This part joins two folding blades to a drone motor whose shaft points down. Datum: the motor's lower face and axis.
- Motor: shaft head 15.96 mm across, 3 mm proud; four M3 threads, 6 mm deep, on a 23 mm circle, at 45° to the line of the blades.
- Blades: pivots 24 mm either side of the axis. Roots are 8 mm thick with flanks 11 mm from the pivot and a nose of 10.5 mm radius; with washers the stack is 9.6 mm.
- Each blade turns on a 6 mm shoulder screw with 6 mm of M5 thread, entering from below. It must stop at 90° each way.
- A sprung plate, 6 mm thick, presses on the stack from below and must stay free to move. It has 6.4 mm holes in line with the motor's threads.
- At 3,500 rpm each blade pulls outward with about 0.9 kN; torque 3.2 N m, thrust 88 N toward the motor.
- 120 a year, outdoors.

Two threads carry the blades' pull and the balance depends on true positions, so I mill the hub from 7075-T6 in two set-ups.

The plate is 6.5 mm thick, which takes the whole 6 mm thread of the shoulder screws. Its outline is a 26 mm wide slot shape round the two pivots, 74 mm long. A 16 mm recess, 3.3 mm deep, centres it on the shaft head without touching the head's end.

A square post, 26 by 26 mm, stands down between the blades and does two jobs. Its faces are 11 mm from each pivot: the 10.5 mm nose passes with 0.5 mm to spare, and the flank meets the post at a right angle. Its end seats the heads of the four M3 screws, which reach it through the holes in the sprung plate.

The post is 8 mm high against a 9.6 mm stack, so the plate stays 1.6 mm clear and its springs always press on the roots.

A 10 mm hole through the middle saves weight.

The part in CadQuery (millimetres):

```python
"""Propeller hub. Its post seats the four screws and stops the blades at a right angle."""

import cadquery as cq

CLEAR = {3: 3.4, 4: 4.5, 5: 5.5}
LEAD = 0.5  # lead-in chamfer of seats and spigots
SHAFT_HEAD_D = 16
SHAFT_HEAD_T = 3
BLADE_X, HUB_W, HUB_T, PROP_BOLT_R, POST_R, HUB_BORE = 24, 26, 6.5, 11.5, 3, 10
BLADE_ROOT = 11
SHOULDER_M = 5
POST_H = 8

BLADE_PIVOTS = [(BLADE_X, 0), (-BLADE_X, 0)]

post = (
    cq.Workplane("XY")
    .workplane(offset=-HUB_T)
    .rect(2 * (BLADE_X - BLADE_ROOT), HUB_W)
    .extrude(-POST_H)
    .edges("|Z")
    .fillet(POST_R)
)

result = (
    cq.Workplane("XY")
    .slot2D(2 * BLADE_X + HUB_W, HUB_W)
    .extrude(-HUB_T)
    .union(post)
    .faces(">Z")
    .workplane(origin=(0, 0, 0))
    .cboreHole(HUB_BORE, SHAFT_HEAD_D, SHAFT_HEAD_T + 0.3)
    .faces(">Z")
    .edges(cq.selectors.RadiusNthSelector(0))
    .chamfer(LEAD)
    .faces(">Z")
    .workplane(origin=(0, 0, 0))
    .polarArray(PROP_BOLT_R, 45, 360, 4)
    .hole(CLEAR[3])
    .faces(">Z")
    .workplane(origin=(0, 0, 0))
    .pushPoints(BLADE_PIVOTS)
    .hole(SHOULDER_M)
)
```
